A terminal needs a moving part that an M5 x 0.8 screw draws forward to squeeze a wire against the back of a fixed copper tongue. Datum: the tongue's back face, on the screw's axis.

- Tongue: 9 mm wide, 2 mm thick.
- Wires: 1 to 35 mm², entering square to the screw; 8 mm of opening is wanted behind the tongue.
- In front of the tongue, inside this part: a 2 mm gap for a busbar pin, then a steel plate 1.2 mm thick and 8.2 mm wide on the screw's tip.
- Housing pocket: 13.6 mm wide, 10.4 mm along the wire, from 9.9 mm behind the datum to 23.8 mm in front. The screw's head also sits in its front end.
- Force: 3,100 N at 2.5 Nm, with no load on the housing.
- Indoor use, retightened now and then.
- 300,000 a year.

The force has to run in a closed loop round the tongue, so the part is a box folded from 10 mm wide, 1.8 mm thick S355 strip. Stamping and folding suit the number. One sheet would give the screw only 2.25 pitches of thread. The two ends therefore overlap and are tapped together: 3.6 mm, or 4.5 pitches, and the screw also keeps the lap closed.

Inside, the height is the sum of what it holds: 8 for the wire, 2 for the tongue, 2 for the pin, 1.2 for the plate and 0.8 mm spare, 14 mm in all. The width of 9.6 mm clears the tongue by 0.3 mm on each side. The inner corners, 1.45 mm in radius, meet the tongue when 0.6 mm is left, so a 1.1 mm thick wire is still gripped.

With the load spread, the floor sees about 3,100 x 9.6 / 8 / 5.4 = 690 MPa. Soft S355 would yield, so the cage is case hardened, then zinc plated. Within four hours of plating it is baked at about 200 °C, since hydrogen from the bath can crack hardened steel under load. Grooves across the floor hold the wire.

The model, in CadQuery:

```python
"""Input cage, fully open. Z = 0 is the back of its floor, 9.8 mm behind the tongue's back face; Z runs forward on the screw's axis, X along the wire."""

import cadquery as cq

OUTPUT, INPUT = 1, -1  # the upper and the lower end
PLAY = 0.1
RETAINER_T = 37.8
SCREW_D = 5
HEAD_H = 2.8
HEAD_T = RETAINER_T - 3 * PLAY - HEAD_H
SCREW_L = {OUTPUT: 16, INPUT: 15.5}
WIRE_GAP, BAR_GAP = {OUTPUT: 7, INPUT: 8}, 2  # for 25 and 35 mm2 and a comb busbar's pin
CAGE_L, CAGE_W, CAGE_SHEET, CAGE_R, LAP_GAP = 10, 9.6, 1.8, 1.45, 0.05
TIP_OUT = {OUTPUT: 0.5, INPUT: 0.8}  # a loosened screw meets its rim before the plate meets the cage
PLATE_SHEET = 1.2
STRAP_SHEET = 2
GROOVE_L, GROOVE_DEPTH, GROOVE_PITCH, GROOVES = 6, 0.18, 1.2, 5  # serration that grips the wire
TIP_T = {side: HEAD_T - SCREW_L[side] for side in SCREW_L}
TONGUE_T = {OUTPUT: TIP_T[OUTPUT] - STRAP_SHEET, INPUT: TIP_T[INPUT] - PLATE_SHEET - BAR_GAP - STRAP_SHEET}
CAGE_T = {side: TONGUE_T[side] - WIRE_GAP[side] - CAGE_SHEET for side in TIP_T}
CAGE_H = {side: TIP_T[side] + TIP_OUT[side] - CAGE_T[side] for side in TIP_T}  # up to the underside of the lap


def cage_profile(side):
    """The edge view of the bent strip, from the inner lap round to the outer one."""
    r_in, r_out = CAGE_R, CAGE_R + CAGE_SHEET
    y_in, y_out = CAGE_W / 2, CAGE_W / 2 + CAGE_SHEET
    lap = CAGE_H[side]
    top = lap + CAGE_SHEET + LAP_GAP
    lap_end = y_in - CAGE_R + 0.3
    return (
        cq.Workplane("YZ")
        # inside of the strip
        .moveTo(lap_end, lap)
        .lineTo(-y_in + r_in, lap)
        .tangentArcPoint((-r_in, -r_in))
        .lineTo(-y_in, CAGE_SHEET + r_in)
        .tangentArcPoint((r_in, -r_in))
        .lineTo(y_in - r_in, CAGE_SHEET)
        .tangentArcPoint((r_in, r_in))
        .lineTo(y_in, top - r_in)
        .tangentArcPoint((-r_in, r_in))
        .lineTo(-y_in, top)
        # outside of the strip
        .lineTo(-y_in, top + CAGE_SHEET)
        .lineTo(y_out - r_out, top + CAGE_SHEET)
        .tangentArcPoint((r_out, -r_out))
        .lineTo(y_out, r_out)
        .tangentArcPoint((-r_out, -r_out))
        .lineTo(-y_out + r_out, 0)
        .tangentArcPoint((-r_out, r_out))
        .lineTo(-y_out, lap + CAGE_SHEET - r_out)
        .tangentArcPoint((r_out, r_out))
        .lineTo(lap_end, lap + CAGE_SHEET)
        .close()
    )


def groove():
    """A groove that is coined across a clamping face; it lies along Y, under Z = 0."""
    return (
        cq.Workplane("XZ")
        .polyline([(-2 * GROOVE_DEPTH, GROOVE_DEPTH), (0, -GROOVE_DEPTH), (2 * GROOVE_DEPTH, GROOVE_DEPTH)])
        .close()
        .extrude(GROOVE_L / 2, both=True)
    )


side = INPUT

cage = cage_profile(side).extrude(CAGE_L / 2, both=True)
screw_hole = cq.Workplane("XY", origin=(0, 0, CAGE_H[side])).cylinder(6 * CAGE_SHEET, SCREW_D / 2)
cage = cage.cut(screw_hole)
for i in range(GROOVES):
    x = (i - (GROOVES - 1) / 2) * GROOVE_PITCH
    cage = cage.cut(groove().translate((x, 0, CAGE_SHEET)))

result = cage
```
